The front glass of an underwater lamp needs a retainer that can be taken off to change the bulb.

z = 0 is the step in the lamp body on which the glass rests; z runs outward.
- Glass: 34 mm across, 8 mm thick, sealed round its edge by an O-ring in the body.
- The body has an M42 × 1.5 outside thread from z = -2.5 to 7. Behind it is a shoulder, 46 mm across, at z = -5.
- The reflector is a cone that opens at 14° a side to a mouth 29 mm wide at z = 0, and its beam must not be clipped.
- The sea presses the glass inward at up to 1.51 MPa. If the lamp is lit in air by mistake, warm air inside pushes it out with about 60 N.
- At most 50 mm across and 15 mm beyond the step.

Two per vehicle, 24 a year.

The sea holds the glass in place, so only 60 N is left for the retainer. A threaded ring does that without loose screws, and comes off in one piece for a new bulb. It is bored and threaded from 6061 bar. A smooth ring would give no hold once salt has bound the thread, so its front has two opposite slots, 4 mm wide and 1.5 mm deep, for a flat key. The key stands on their floors, 1.5 mm clear of the glass.

The lip is 3 mm thick and bears on the glass at z = 8. Its bore is 32 mm: 1 mm of glass is covered all round. A 2.5 mm chamfer opens the bore toward the beam. Light that leaves the mouth's rim at the cone's 14° leans 9.5° in the glass and is 31.7 mm wide at its front, so a 30 mm bore would clip 0.8 mm all round. In the water the light widens to 31.9 mm where the chamfer starts; with a chamfer of only 1.5 mm it would reach 32.2 mm there, and touch the bore. Any lip on this glass cuts some of the steeper light that comes straight from the bulb.

The skirt is 46 mm across, flush with the body, which leaves 2 mm over the thread and 1.8 at the thread's relief. It ends at z = -4.7, 0.3 mm short of the shoulder, so the ring always tightens on the glass and never on the body.

The part in build123d (millimetres):

```python
"""Lamp bezel. The step on which the glass rests is at z = 66 here."""

from build123d import *

LAMP_HEAD_D = 46
LAMP_HEAD = 55
LAMP_FRONT = 77
GLASS = (34, 8)
GLASS_Z = 66
KEY_SLOTS = (4, 1.5)  # width and depth


def section(*corners):
    """Half of a turned piece, as (r, z), (r, z, "C", chamfer) or (r, z, "R", radius)."""
    with BuildSketch(Plane.XZ) as half:
        Polygon(*[corner[:2] for corner in corners], align=None)
        for r, z, how, size in (corner for corner in corners if len(corner) == 4):
            (chamfer if how == "C" else fillet)(half.vertices().sort_by_distance((r, z, 0))[0], size)
    return half.sketch


def disc(d, z0, z1, bore=0, mode=Mode.ADD):
    revolve(section((bore / 2, z0), (d / 2, z0), (d / 2, z1), (bore / 2, z1)), Axis.Z, mode=mode)


BEZEL_THREAD = (42, 1.5, LAMP_HEAD + 8.5, GLASS_Z + GLASS[1] - 1)

(d, _, start, _), lip = BEZEL_THREAD, GLASS_Z + GLASS[1]
with BuildPart() as bezel:
    revolve(section((d / 2, start - 2.2), (LAMP_HEAD_D / 2, start - 2.2), (LAMP_HEAD_D / 2, LAMP_FRONT, "C", 0.8), (16, LAMP_FRONT, "C", 2.5), (16, lip), (d / 2, lip)), Axis.Z)
    disc(d + 0.4, lip - 2.5, lip, mode=Mode.SUBTRACT)  # thread relief
    with Locations((0, 0, LAMP_FRONT)):
        Box(LAMP_HEAD_D + 2, KEY_SLOTS[0], 2 * KEY_SLOTS[1], mode=Mode.SUBTRACT)  # two opposite slots for a flat key

result = bezel.part
```
